- Supports one side of a water cannon's fixed ball socket on the deck. A gear housing supports the other side.
- Datum: the elevation axis on the socket's side face; x rearward, y up, z outward, to the robot's right.
- Socket: M5 threads at x/y −22.6/−12.7, 12.7/22.6, 12.7/−25.5 and 25.5/−12.7.
- A 22 mm pivot head, 9 mm high, stands on the axis.
- Deck top at y −82. M4 screws come up through it at x −34, −11, 11 and 34, z 4.
- Battery guide at z 8.5, up to 20 mm above the deck; battery wall at z 12.
- Load at the axis: 420 N rearward with 560 N down, or 300 N sideways.
- Water spray; 40 a year.

What decides this piece is the gap beside the battery. Only 8.5 mm is free at the foot, so it is a single flat plate of 8 mm 6061, laser-cut and anodised.

It stands on its edge. Four blind M4 threads, 11.5 mm deep, run up from that edge in the middle of the thickness, with 2 mm of metal on each side. The socket's screws are countersunk: an M5 cap head would stand 5 mm out, and the battery is only 4 mm away.

The plate is 86 mm wide and ends in a 43 mm radius around the axis, which takes in all four socket screws. A 22.4 mm hole clears the pivot's head.

Sideways load is the worst for a thin plate. Held at foot and socket, it sees about 300 N × 41 mm = 12 N m, or 13 N/mm² on 86 × 8 mm.

The part in FreeCAD (millimetres):

```python
"""Monitor cheek. x and y are the brief's, but z starts at the outer face and points in to the socket: the brief's z = 8 - z."""

import math
import FreeCAD as App
import Part
from FreeCAD import Vector

TUB_Z = 111
DECK_T = 6
DECK_Z = TUB_Z + DECK_T
PIVOT_Y = -79
PIVOT_Z = 199
ELEVATION_RANGE = (15, 75)
INLET_ANGLE = sum(ELEVATION_RANGE) / 2
PAD = 58
PAD_HOLES = [(-25, -7), (25, -7), (-9, 27), (9, 27)]  # across and along the socket
BOX_R = 43
CHEEK_T = 8
CHEEK_FEET = [(-PAD - CHEEK_T / 2, y) for y in (-113, -90, -68, -45)]
PITCH = {3: 0.5, 4: 0.7, 5: 0.8, 6: 1, 8: 1.25, 10: 1.5, 12: 1.75}
CLEARANCE = {3: 3.4, 4: 4.5, 5: 5.5, 6: 6.6, 8: 9, 10: 11}
UP = Vector(0, 0, 1)
DOWN = Vector(0, 0, -1)
FORE = Vector(0, -1, 0)


def drill(point, way, d, depth, above=1):
    """A round hole from a place on a face: way points out of the metal."""
    return Part.makeCylinder(d / 2, depth + above, point + way * above, way * -1)


def tap_blind(point, way, m, depth, pitch=None):
    """A thread, and the core hole that runs two pitches past it."""
    pitch = pitch or PITCH[m]
    core, floor = (m - pitch) / 2, -depth - 2 * pitch
    tip = Part.makeCone(core, 0, 0.6 * core, point + way * floor, way * -1)
    return [drill(point, way, m, depth), drill(point, way, 2 * core, -floor), tip]


def countersink(point, way, m, depth):
    head, hole = 1.12 * m, CLEARANCE[m] / 2  # ISO 10642
    cone = Part.makeCone(head + 0.3, hole, head + 0.3 - hole, point + way * 0.3, way * -1)
    return [cone, drill(point, way, 2 * hole, depth)]


# the pad's holes, seen from the gear housing
tilt = math.radians(90 - INLET_ANGLE)
PAD_SEATS = [
    Vector(u * math.cos(tilt) + v * math.sin(tilt), u * math.sin(tilt) - v * math.cos(tilt), 0)
    for u, v in PAD_HOLES
]

a = Vector(-BOX_R, DECK_Z - PIVOT_Z, 0)
b = Vector(BOX_R, DECK_Z - PIVOT_Z, 0)
c = Vector(BOX_R, 0, 0)
d = Vector(-BOX_R, 0, 0)
BOX_OUTLINE = Part.Wire([
    Part.makeLine(a, b),
    Part.makeLine(b, c),
    Part.Arc(c, Vector(0, BOX_R, 0), d).toShape(),
    Part.makeLine(d, a),
])

cheek = Part.Face(BOX_OUTLINE).extrude(Vector(0, 0, CHEEK_T))

tools = [drill(Vector(0, 0, CHEEK_T), UP, 22.4, CHEEK_T)]
for p in PAD_SEATS:
    tools += countersink(p, DOWN, 5, CHEEK_T)
for x, y in CHEEK_FEET:
    tools += tap_blind(Vector(y - PIVOT_Y, DECK_Z - PIVOT_Z, CHEEK_T / 2), FORE, 4, 11.5)
for tool in tools:
    cheek = cheek.cut(tool)

result = cheek.removeSplitter()
Part.show(result)
```
